- Carries charging current from a dock's sprung brush into a robot's cable: 20 A.
- Three stand in a row, 55 mm apart, in one insulating block whose seats are cut to suit them.
- The brush is 10 mm wide and meets the contact end on. It may land 14 mm off the middle in any direction, and must never touch two contacts at once.
- The block is 18 mm thick from the floor of the seat to its back. The seat is 4 mm deep.
- On the back lies a ring lug for an M5 screw. Its pressure must not depend on plastic, which creeps.
- Indoors, with dust; docked many times a day.
- 600 a year.

A brush 10 mm wide that lands 14 mm off needs a flat of 2 × (14 + 5) = 38 mm, so the head is 40 mm across. At a pitch of 55 mm that leaves 15 mm between faces, more than the brush can bridge. The head is 8 mm thick, so it stands 4 mm proud of the block, and its edges have a 0.5 mm chamfer.

An 8 mm stem reaches through the block to the lug. It is 18.5 ± 0.1 mm long, 0.5 mm more than the block, so that the screw clamps the lug onto copper and not onto plastic. An excess of 0.1 mm would be too little: the block may come out 0.2 mm too thick, and its nylon swells by about 0.1 mm in damp air, which would leave the stem's end 0.2 mm below the back and the lug on plastic. At 18.5 ± 0.1 mm it stays at least 0.1 mm proud; the play that this gives the contact in its seat, 0.8 mm at most, does no harm. The M5 thread is 12 mm deep, since copper is soft.

All of it is round, so it is turned from a copper slug: stem and thread first, then the face. Round the thread the stem keeps about 31 mm² of copper, or 0.65 A/mm² at 20 A.

The model, in CadQuery:

```python
"""Charging contact. Its stem reaches through the block, so that the screw clamps the cable's lug to copper and not to plastic."""

import math
import cadquery as cq


def tan(degrees):
    return math.tan(math.radians(degrees))


PITCH = {2.5: 0.45, 3: 0.5, 4: 0.7, 5: 0.8, 6: 1, 8: 1.25, 10: 1.5, 12: 1.75}
TAP_DRILL = {3: 2.5, 4: 3.3, 5: 4.2, 6: 5, 8: 6.8, 10: 8.5, 12: 10.2}
LEAD_IN = 0.5  # chamfer on the head's edges, and overrun of the thread's cut
CHARGE_FLANGE = (196, 56, 10)
CHARGE_BOSS = (160, 50, 12)
CONTACT_D = 40
CONTACT_HIGH = 8
CONTACT_SEAT = 4
CONTACT_THREAD = (5, 12)
CONTACT_STEM_D = 8
CONTACT_FLOOR = CONTACT_SEAT - CHARGE_BOSS[2]
CONTACT_STEM = CHARGE_FLANGE[2] - CONTACT_FLOOR + 0.5  # +-0.1: stays proud of a block that is 0.2 too thick and swells by 0.1


def turned(profile):
    """A turned piece, from the (diameter, z) corners of its half section."""
    return (
        cq.Workplane("XZ")
        .polyline([(d / 2, z) for d, z in profile])
        .close()
        .revolve(360, (0, 0), (0, 1))
    )


def tapped(d, depth):
    """A blind thread that runs down from z = 0, with three pitches of drilled hole and the drill's point under it."""
    core, floor = TAP_DRILL[d], depth + 3 * PITCH[d]
    return turned([(0, LEAD_IN), (d, LEAD_IN), (d, -depth), (core, -depth), (core, -floor), (0, -floor - core / 2 / tan(59))])


contact = (
    cq.Workplane("XY")
    .circle(CONTACT_D / 2)
    .extrude(CONTACT_HIGH)
    .edges("%CIRCLE")
    .chamfer(LEAD_IN)
    .union(cq.Workplane("XY").circle(CONTACT_STEM_D / 2).extrude(-CONTACT_STEM))
    .cut(
        tapped(*CONTACT_THREAD)
        .rotate((0, 0, 0), (1, 0, 0), 180)
        .translate((0, 0, -CONTACT_STEM))
    )
)

result = contact
```
